A round cap closes the well in a robot's hollow arm. One long M8 screw through its middle pulls it down into a thread in the reducer's output. The cap's underside ends up 115 mm above the output's flat face, which is 60 mm across. Without support between them, the screw would load the cap's thin rim.

Design the piece that goes between. It goes in after the arm is bolted on, before the cap and its screw. The arm is on the machine by then, and the screw's axis lies level. The heads and washers of the arm's own screws leave a free circle 66 mm in diameter around the M8 screw. The screw is tightened to about 5 kN. The space is closed and dry, and the whole thing swings with the arm. There are two in each machine, so 24 a year.

All this piece does is stand in compression, so a length of drawn tube is enough. It is 6061 aluminium, 16 mm outside with a 3.5 mm wall, sawn square to 115 mm.

The 9 mm bore leaves half a millimetre round the M8 screw, so once the screw is in, it keeps the spacer in the middle. Until then nothing does: put in before the cap and screw, as asked, this tube would fall to the side of the well, and the screw would miss it. So it goes in with them instead: the screw is put through the cap, the tube is slid over the screw, and all three go in together. The screw is 140 mm long and 5.5 mm of that lies in the cap, so its last 19.5 mm stand out past the tube and reach the thread first. No seat is needed at either end. This is the one departure from the brief, and the lead engineer is asked to put the new order into the arm's assembly instructions. The ring's area is 137 mm², and 5 kN gives 36 MPa, well inside what 6061-T6 takes. At 16 mm it also stands far clear of the arm screws in the 66 mm circle.

The length is the only size that matters: too short and the rim takes the load again, too long and the cap stands proud. So the tube is cut against a stop, and its ends are left plain.

The part in FreeCAD (millimetres):

```python
"""Cap spacer. Stands round the cap's screw, on the reducer's spigot; it goes in on the screw, together with the cap."""

import FreeCAD as App
import Part
from FreeCAD import Vector

HUB_U = -75
ARM_HALF = 60
CAP_SPACER = (16, 3.5)

inside = CAP_SPACER[0] - 2 * CAP_SPACER[1]
outside = CAP_SPACER[0]
length = ARM_HALF - 14 - HUB_U - 6

result = Part.makeCylinder(outside / 2, length).cut(Part.makeCylinder(inside / 2, length))
Part.show(result)
```
